In the leg of a small walking toy, a rigid three-cornered link rocks on the hip and carries motion from a crank rod to the rear of the leg. Two work side by side in each leg, which makes 200,000 a year.

Datum: hip axis at (0, 0), z = 0 at the link's middle plane.

- **Hip:** a fixed plastic tube, 4.42 mm across at z = 1.3 and widening by 0.6° a side towards −z. A frame's thrust face is at z = −4.7.
- **Rear corner (24.9, 2.2) and top (−1.0, 29.0):** cross pins with 3.6 mm ends, to be held fast. Their 5.4 mm shoulders butt on the +z face of one link and on the −z face of its partner.
- **Neighbours:** other links swing past at z = 1.45, around all three corners.

The rod pushes or pulls the top by up to 10 N. The link rocks 16°, dry and without grease. Side wobble at the hip spoils the toy's balance.

Side wobble matters most, so the hip bearing is long. A 7.6 mm sleeve extends the eye to z = −4.55, giving 5.15 mm of bearing between the bore's lead-ins and 0.15 mm of end play at the frame. The bore follows the tube's taper with 0.15 mm of play, so it bears along its whole length.

The link is moulded in ABS, which holds a press well. The seats at the two far corners have small ribs that crush as the pins go in, so the fit does not depend on an exact bore.

Three oval bars, 3.3 by 2.5 mm, join the eyes. With 10 N across the top, the long side carries about 15 N, or 2.3 MPa. The eyes are 2.6 mm thick, which leaves 0.15 mm to the links swinging past. They measure 10.4 mm at the hip and 8.2 mm at the other corners.

The part in build123d (millimetres):

```python
"""Upper triangle."""

from math import cos, radians, sin, tan
from build123d import *

DRAFT = 0.6
EDGE = 0.4  # rounding of eyes and bosses
CLOSE_RUN = 0.15  # play of the hip bearing, on the diameter
LEAD = 0.3
GRIP = 0.05  # clearance all round a pressed pin, between the ribs
RIB, CRUSH = 0.5, 0.07  # width and interference of the ribs that crush in a pressed joint
GAP = 0.15  # end play between neighbours
FRAME_PITCH = 20
FRAME_TUBE_D = 4.6
FRAME_BOSS = 2.4  # thrust faces, from the frame's middle
SPAN, SPAN_ANGLE = 25, 5  # hip to rear corner
HORN, HORN_ANGLE = 29, 92  # hip to the top of the upper triangle
LINK = 2.6  # thickness of an eye
BIG_EYE_D, SMALL_EYE_D, HIP_SLEEVE_D = 10.4, 8.2, 7.6
SPIGOT_D = 3.6


def polar(length, angle):
    return Vector(length * cos(radians(angle)), length * sin(radians(angle)))


O = Vector(0, 0)
CORNER, TOP = polar(SPAN, SPAN_ANGLE), polar(HORN, HORN_ANGLE)
LINK_X = -LINK / 2 - GAP  # near face of the links that swing past, from midway between two frames
TRIANGLE_X = LINK_X - GAP - LINK / 2
HIP_END = FRAME_PITCH / 2 - FRAME_BOSS - GAP


def post(at, d, z0, z1, draft=0.0, mode=Mode.ADD):
    """A round boss or hole of diameter d at z0 that narrows by the draft on its way to z1."""
    plane = Plane((at.X, at.Y, z0), x_dir=(1, 0, 0), z_dir=(0, 0, z1 - z0))
    height = abs(z1 - z0)
    with Locations(plane):
        if draft:
            Cone(d / 2, d / 2 - height * tan(radians(draft)), height, align=(Align.CENTER, Align.CENTER, Align.MIN), mode=mode)
        else:
            Cylinder(d / 2, height, align=(Align.CENTER, Align.CENTER, Align.MIN), mode=mode)


def bore(at, d, z0, z1, drafted=False):
    """A hole of diameter d at z0; a drafted one widens toward z1."""
    post(at, d, z0, z1, -DRAFT * drafted, Mode.SUBTRACT)


def mouth(at, d, z, way, size=LEAD):
    """The lead-in of a hole whose mouth is at z, and which runs in along way (1 or -1)."""
    post(at, d + 2 * size, z, z + way * size, 45, Mode.SUBTRACT)


def ribbed_bore(at, d, z0, z1):
    """The pressed seat of a round of diameter d: a moulded knurl, whose ribs crush as it goes in."""
    with BuildSketch() as seat:
        with Locations(at):
            Circle((d + 2 * GRIP) / 2)
            with PolarLocations(d / 2, 2 * round(d)):
                Rectangle(RIB, RIB, mode=Mode.SUBTRACT)
            Circle((d - CRUSH) / 2)
    slab(seat.sketch, z0, z1, mode=Mode.SUBTRACT)
    for z, way in ((z0, 1), (z1, -1)):
        mouth(at, d - CRUSH, z, way)


def eye(at, d, z0, z1, both=True, draft=0.0):
    """A disc whose edge is rounded at z1, or on both faces."""
    with BuildPart() as disc:
        post(at, d, z0, z1, draft)
        fillet([e for e in disc.edges().filter_by(GeomType.CIRCLE) if both or abs(e.center().Z - z1) < 1e-6], EDGE)
    add(disc.part)


def bar(a, b, wide, thick):
    """A bar of oval section from a to b."""
    with BuildSketch(Plane(a, x_dir=(b - a).cross(Vector(0, 0, 1)), z_dir=b - a)) as section:
        Circle(wide / 2) if wide == thick else Ellipse(wide / 2, thick / 2)
    extrude(section.sketch, (b - a).length)


def slab(sketch, z0, z1, draft=0.0, mode=Mode.ADD):
    """A sketch in the XY plane, extruded from z0 to z1."""
    for face in sketch.faces():
        face = face if face.normal_at().Z * (z1 - z0) > 0 else -face
        extrude(face.moved(Pos(0, 0, z0)), abs(z1 - z0), taper=draft, mode=mode)


def tube_d(from_end):
    """Diameter of a frame's drafted spacer tube."""
    return FRAME_TUBE_D - 2 * (FRAME_PITCH / 2 - from_end) * tan(radians(DRAFT))


def hip_bore(d, z0, z1):
    """A bore that follows the draft of the hip tube from z0, where that is d across, with a lead-in at both ends."""
    way = 1 if z1 > z0 else -1
    bore(O, d + CLOSE_RUN, z0, z1, drafted=True)
    mouth(O, d + CLOSE_RUN, z0, way)
    mouth(O, d + CLOSE_RUN, z1, -way, LEAD + 0.1)


end = -HIP_END - TRIANGLE_X
with BuildPart() as triangle:
    for a, b in ((O, CORNER), (CORNER, TOP), (TOP, O)):
        bar(a, b, 3.3, LINK - 0.1)
    for at, d in ((O, BIG_EYE_D), (CORNER, SMALL_EYE_D), (TOP, SMALL_EYE_D)):
        eye(at, d, -LINK / 2, LINK / 2)
    post(O, HIP_SLEEVE_D, -LINK / 2, end, DRAFT)
    hip_bore(tube_d(GAP - LINK_X), LINK / 2, end)
    for at in (CORNER, TOP):
        ribbed_bore(at, SPIGOT_D, -LINK / 2, LINK / 2)

result = triangle.part
```
